Air rises to a lamp's flame through this plate, which closes the foot of the glass. Datum: the seat that it rests on, up positive.

- The seat is a pocket 60 mm across and 1 mm deep, in a ring with a 54 mm bore.
- A felt washer, 59.5 mm outside and 51 inside, presses on the plate's rim with about 50 N from the glass above.
- A wick holder stands on the axis. Its grip is 27 mm across, from +2.3 to +8.3, and must pass freely as the cage is screwed on and off.
- The holder has a breather hole in its side at +4.8. It must open below the plate, away from the flame.
- The wick leaves the holder at +14.3.
- At least 140 mm² open to the air, spread round the flame.
- Flame heat, oil drips, wiping. 20,000 a year.

The breather fixes the shape. A flat plate at seat level would leave it on the flame's side, so the middle is domed up to +7.8, above the hole and just below the top of the holder's grip.

The 29 mm opening clears the 27 mm grip by 1 mm a side. That ring passes 88 mm² of air close to the wick. Twelve 3.5 mm ports add 115, which makes 203 mm² in all.

The ports lie on a 47 mm circle. There they are outside the dome's bend, on flat metal that pierces cleanly, and their outer edges at 50.5 mm stay just inside the felt.

The rim is 59.6 mm across for the 60 mm pocket. Stainless steel 304, 0.6 mm thick, bears the heat and the felt's light pressure. One draw forms the dome, and piercing follows.

The model, in CadQuery:

```python
"""Burner plate, at its height in the lamp: z is up from the floor that the lamp stands on, and the plate's seat is at z = 41.7."""

import math

import cadquery as cq

SHEET = 0.8  # the sheet of the lamp's oil tank and cap; here it only sets the bends
BEND = 3 * SHEET  # radius of the plate's two bends, on its upper face
GLASS_Z = 44
CUSHION_T = 2
CUSHION_SQUEEZE = 0.3
PLATE_T, PLATE_D, PLATE_Z = 0.6, 59.6, GLASS_Z - CUSHION_T + CUSHION_SQUEEZE  # the burner plate's rim
PLATE_CONE_D, PLATE_TOP, PLATE_BORE = 41, 49.5, 29
PORTS, PORT_D, PORT_CIRCLE = 12, 3.5, 47  # air ports in the burner plate

# the cone between the top and the rim, and where its bends begin and end
top_r, foot_r = PLATE_BORE / 2 + 1, PLATE_CONE_D / 2
slope = math.atan2(PLATE_TOP - PLATE_Z, foot_r - top_r)
setback = BEND * math.tan(slope / 2)
run, drop = setback * math.cos(slope), setback * math.sin(slope)
tx, tz = PLATE_T * math.sin(slope), PLATE_T * math.cos(slope)  # sheet thickness across the cone

plate = (
    cq.Workplane("XZ")
    .moveTo(0, PLATE_TOP)
    .lineTo(top_r - setback, PLATE_TOP)
    .tangentArcPoint((top_r + run, PLATE_TOP - drop), relative=False)
    .lineTo(foot_r - run, PLATE_Z + drop)
    .tangentArcPoint((foot_r + setback, PLATE_Z), relative=False)
    .lineTo(PLATE_D / 2, PLATE_Z)
    .lineTo(PLATE_D / 2, PLATE_Z - PLATE_T)
    .lineTo(foot_r + setback, PLATE_Z - PLATE_T)
    .tangentArcPoint((foot_r - run - tx, PLATE_Z + drop - tz), relative=False)
    .lineTo(top_r + run - tx, PLATE_TOP - drop - tz)
    .tangentArcPoint((top_r - setback, PLATE_TOP - PLATE_T), relative=False)
    .lineTo(0, PLATE_TOP - PLATE_T)
    .close()
    .revolve(360, (0, 0, 0), (0, 1, 0))
)

bore = cq.Workplane("XY").circle(PLATE_BORE / 2).extrude(PLATE_TOP + 1)
ports = (
    cq.Workplane("XY")
    .polarArray(PORT_CIRCLE / 2, 0, 360, PORTS)
    .circle(PORT_D / 2)
    .extrude(PLATE_TOP + 1)
)

result = plate.cut(bore).cut(ports)
```
